The bumper of a round robot floats. This part slides on the robot's base plate inside the body wall and carries the bumper's drum outside it.

Datum: floor under the body's middle; y rearward, z up.

- Underside at z 119, on four glide rings pressed in from below: neck 40 mm, at (±93, ±91).
- Travel: 8 mm fore and aft, 7 sideways, 9 on a slant.
- Body wall: inner radius 178.8. Four openings at 45 degrees to the front and rear, each 18 degrees wide, up to z 122.4.
- Drum: inner radius 194.2, M3 screws at the same four angles, z 139 and 168.
- Spring seats on top: M4 at (±150, ±32).
- Bearing studs on top: M6 at (62, ±128).
- Load: a 250 N kick from the front on the steel guard round the drum, at x 205, z 85. The guard shares the drum's four fixings: stays lead to the front two, spacers to the rear two.
- Quantity: 60 a year.

One flat ring can tie all the sliding points together and still leave the body's middle free. Its outer radius is 168 mm, so 1.8 mm remains to the wall at 9 mm of travel. Where glides, studs and seats need ground, lugs stand inward from the 17 mm wide band.

Four arms pass through the wall's openings and fold up against the drum. Each narrows from 54 mm inside the band, 41 mm at its outer edge, to 18 mm at the upright, so the root is strong and the opening keeps room for the travel. The bend has 4 mm inside radius.

The sheet is 3 mm 5052 aluminium, laser-cut and folded, with holes for pressed-in nuts and studs.

If the drum shares the kick evenly, each upright takes 62.5 N at 33 mm, or 2,060 N mm. On 18 × 3² / 6 = 27 mm³ that is 76 N/mm². But the kick lands beside one front stay, so the share is uneven. If that upright took it all, it would bend most at its lower screw, 54 mm above the kick: 250 N × 54 mm = 13,500 N mm. Beside the nut's 4.2 mm hole, 13.8 × 3² / 6 = 20.7 mm³ is left, which makes 652 N/mm², while 5052-H32 yields from about 160. One upright holds only about 60 N, a quarter of the kick, so the kick needs a test at that corner before the batch is cut. If the arm stays bent, the part must be of 3 mm S355MC steel, zinc-plated, which yields at 355, and each arm 36 mm wide from the wall's opening to the upright's top. Beside the hole that leaves 47.7 mm³ and 283 N/mm². The opening is 56 mm wide, so 1 mm remains on either side at 9 mm of travel.

The model, in CadQuery:

```python
"""Carrier."""

import math
import cadquery as cq

BASE_TOP = 112
DRUM_R = 195
DRUM_T = 0.8
ARM_AT, ARM_HOLES_Z = 45, (139, 168)
CORNERS = [(-93, -91), (93, -91), (-93, 91), (93, 91)]
CARRIER_T, CARRIER_IN, CARRIER_OUT, ARM_W, CARRIER_BEND = 3, 151, 168, 18, 4
ARM_ROOT, ARM_FLARE = 54, (156, 185)  # each arm widens toward the ring, between these radii
GLIDE_H = 7
GLIDE_NECK = 40
CARRIER_Z = BASE_TOP + GLIDE_H
CARRIER_TOP = CARRIER_Z + CARRIER_T
ARMS = [ARM_AT, -ARM_AT, 180 - ARM_AT, ARM_AT - 180]
ROLLER_BORE = 6
CARRIER_ROLLERS = [(62, -128), (62, 128)]
CAGE_X = 150
PEG_X = 32

CLINCH_HOLE = {3: 4.2, 4: 5.4}
CARRIER_SEAT_HOLES = [(x, y) for x in (-CAGE_X, CAGE_X) for y in (-PEG_X, PEG_X)]
ARM_R = math.sqrt((DRUM_R - DRUM_T) ** 2 - (ARM_W / 2) ** 2)  # the upright's edges touch the drum
LUG_D = 24  # under the rollers and the seats' screws


def tongue(width, at):
    """A lug that stands in from a ring: it runs outward from its round end, which is centred on the point."""
    return (
        cq.Workplane("XY", origin=(0, 0, CARRIER_Z))
        .center((CARRIER_OUT - width) / 2, 0)
        .slot2D(CARRIER_OUT, width)
        .extrude(CARRIER_T)
        .rotate((0, 0, 0), (0, 0, 1), math.degrees(math.atan2(at[1], at[0])))
        .translate((at[0], at[1], 0))
    )


def holes(d, points):
    """Round holes of one size, through the plate."""
    return cq.Workplane("XY", origin=(0, 0, CARRIER_Z)).pushPoints(points).circle(d / 2).extrude(CARRIER_T)


# the ring's opening, less the lugs that stand into it
opening = cq.Workplane("XY", origin=(0, 0, CARRIER_Z)).circle(CARRIER_IN).extrude(CARRIER_T)
for points, d in ((CORNERS, GLIDE_NECK + 4 * CARRIER_T), (CARRIER_ROLLERS + CARRIER_SEAT_HOLES, LUG_D)):
    for at in points:
        opening = opening.cut(tongue(d, at))

carrier = (
    cq.Workplane("XY", origin=(0, 0, CARRIER_Z))
    .circle(CARRIER_OUT)
    .extrude(CARRIER_T)
    .cut(opening)
    .cut(holes(GLIDE_NECK, CORNERS))
    .cut(holes(ROLLER_BORE, CARRIER_ROLLERS))
    .cut(holes(CLINCH_HOLE[4], CARRIER_SEAT_HOLES))
)

# one arm, along +x
top = ARM_HOLES_Z[1] + 8
bend_start = ARM_R - CARRIER_T - CARRIER_BEND
bend_end = CARRIER_TOP + CARRIER_BEND
flare = (
    cq.Workplane("XY", origin=(0, 0, CARRIER_Z))
    .polyline([
        (ARM_FLARE[0], -ARM_ROOT / 2),
        (ARM_FLARE[1], -ARM_W / 2),
        (ARM_FLARE[1], ARM_W / 2),
        (ARM_FLARE[0], ARM_ROOT / 2),
    ])
    .close()
    .extrude(CARRIER_T)
)
arm_holes = (
    cq.Workplane("YZ")
    .pushPoints([(0, z) for z in ARM_HOLES_Z])
    .circle(CLINCH_HOLE[3] / 2)
    .extrude(DRUM_R)
)
arm = (
    cq.Workplane("XZ")
    .moveTo(CARRIER_OUT, CARRIER_Z)
    .lineTo(bend_start, CARRIER_Z)
    .tangentArcPoint((ARM_R, bend_end), relative=False)
    .lineTo(ARM_R, top)
    .lineTo(ARM_R - CARRIER_T, top)
    .lineTo(ARM_R - CARRIER_T, bend_end)
    .tangentArcPoint((bend_start, CARRIER_TOP), relative=False)
    .lineTo(CARRIER_OUT, CARRIER_TOP)
    .close()
    .extrude(ARM_W / 2, both=True)
    .cut(arm_holes)
    .union(flare)
)

for angle in ARMS:  # degrees from the front, toward +x
    carrier = carrier.union(arm.rotate((0, 0, 0), (0, 0, 1), angle - 90))

result = carrier
```
